On a pipe crawler the chain wraps only the top of its drive sprocket and can jump when slack. This part must keep it in the teeth. A second run of the same chain passes just above, and this part should carry it if it sags.

- Datum: the sprocket's axis, and a line through it parallel to the upper run.
- Sprocket: 11 teeth, pitch radius 22.5 mm. Chain: 12.7 pitch, link plates 9.9 high.
- The upper run's centreline is 36.1 mm above the axis.
- The link plates lie 9.4 to 17.1 mm out from the hull's side. Keep everything within 22 mm.
- The hull wall is aluminium, 13 mm thick, but only 9.5 mm above a ledge inside it, which runs from (−9, 26.1) to (16, 31.9) along and above the datum's line. It may be recessed and threaded, but not pierced.
- The chain may push outward with 105 N.
- It must come off sideways, between 125 mm wheels at (−51.8, −20.1) and (77.3, 9.6) along and above the line.
- Grit and sewage; 40 a year.

Between the chain on the sprocket and the run above, there is 3.7 mm. With 0.5 mm of play to each, the shoe is only 2.7 mm thick at its thinnest, and chain and grit rub on it, so I want steel. I mill it from 303 stainless, which stands the sewage.

Its hollow has a radius of 28 mm and keeps to it over 44 degrees of the sprocket, more than one tooth pitch. A roller can lift 0.5 mm, while the teeth stand 2 mm over the pitch circle. The flat back lies along the upper run.

The shoe is 20 mm long. Three of these stand in a pocket of its own outline, so one M3 screw holds it and it can't turn. The other 17 mm reach out over the chain. The screw runs lengthwise through the thick end, and comes out sideways with the wheels on.

The push acts 13.25 mm from the hull: 105 × 13.25 = 1,390 N mm. Counted as a bar of only 20 x 2.7 mm, the shoe sees 57 MPa.

CAD program (build123d, mm):

```python
"""Chain shoe. Its hollow keeps the rollers in the drive sprocket's teeth, however slack the chain; its back carries the top run when that sags.
The origin is on the sprocket's axis, with x along the top run. z points outward from the pocket's floor, 3 mm inside the hull's side."""

import math
from build123d import *

CLEAR = {3: 3.4, 4: 4.3, 5: 5.5, 6: 6.4, 8: 8.5}  # clearance holes
EDGE = 0.3
CHAIN_PITCH = 12.7
LINK_H = 9.9
DRIVE_TEETH = 11
TEETH = 13
WHEEL_D = 125
AXLE_Z, FRONT_Y, AXLE_PITCH = WHEEL_D / 2, 54.5, 132.5
AXLE_YS = [FRONT_Y + k * AXLE_PITCH for k in range(3)]
MID_Y = AXLE_YS[1]
DRIVE_Y, DRIVE_Z = MID_Y + 55, AXLE_Z + 8  # the lower run climbs over the drive's sprocket and wraps it by 115 degrees
PIVOT_Y = MID_Y + 16
PIVOT_Z = AXLE_Z + 29
ARM_L = 64
ARM_SET = 11
SHOE_FROM, SHOE_TO, SHOE_H, SHOE_R, SHOE_GAP, SHOE_SCREW = -9, 16, 10, 1.5, 0.5, (13.3, 27.9)
SHOE_T = 20


def polar(r, angle):
    return r * math.cos(math.radians(angle)), r * math.sin(math.radians(angle))


IDLER_Y, IDLER_Z = PIVOT_Y - polar(ARM_L, ARM_SET)[0], PIVOT_Z + polar(ARM_L, ARM_SET)[1]


def pitch_r(teeth):
    return CHAIN_PITCH / 2 / math.sin(math.pi / teeth)


RUN_FALL = math.degrees(math.atan2(IDLER_Z - AXLE_Z, AXLE_YS[2] - IDLER_Y))
RUN_UP = pitch_r(TEETH) + Vector(AXLE_YS[2] - DRIVE_Y, AXLE_Z - DRIVE_Z).dot(Vector(*polar(1, 90 - RUN_FALL)))


def shoe_outline(margin):
    with BuildSketch() as outline:
        with Locations((SHOE_FROM, RUN_UP - LINK_H / 2 - SHOE_GAP)):
            Rectangle(SHOE_TO - SHOE_FROM, SHOE_H, align=(Align.MIN, Align.MAX))
        Circle(pitch_r(DRIVE_TEETH) + LINK_H / 2 + SHOE_GAP, mode=Mode.SUBTRACT)
        fillet(outline.vertices(), SHOE_R)
        if margin:
            offset(amount=margin)
    return outline.sketch


with BuildPart() as shoe:
    extrude(shoe_outline(0), SHOE_T, dir=(0, 0, 1))
    chamfer(shoe.faces().sort_by(Axis.Z)[0].edges(), EDGE)
    with Locations(SHOE_SCREW):
        Hole(CLEAR[3] / 2)

result = shoe.part
```
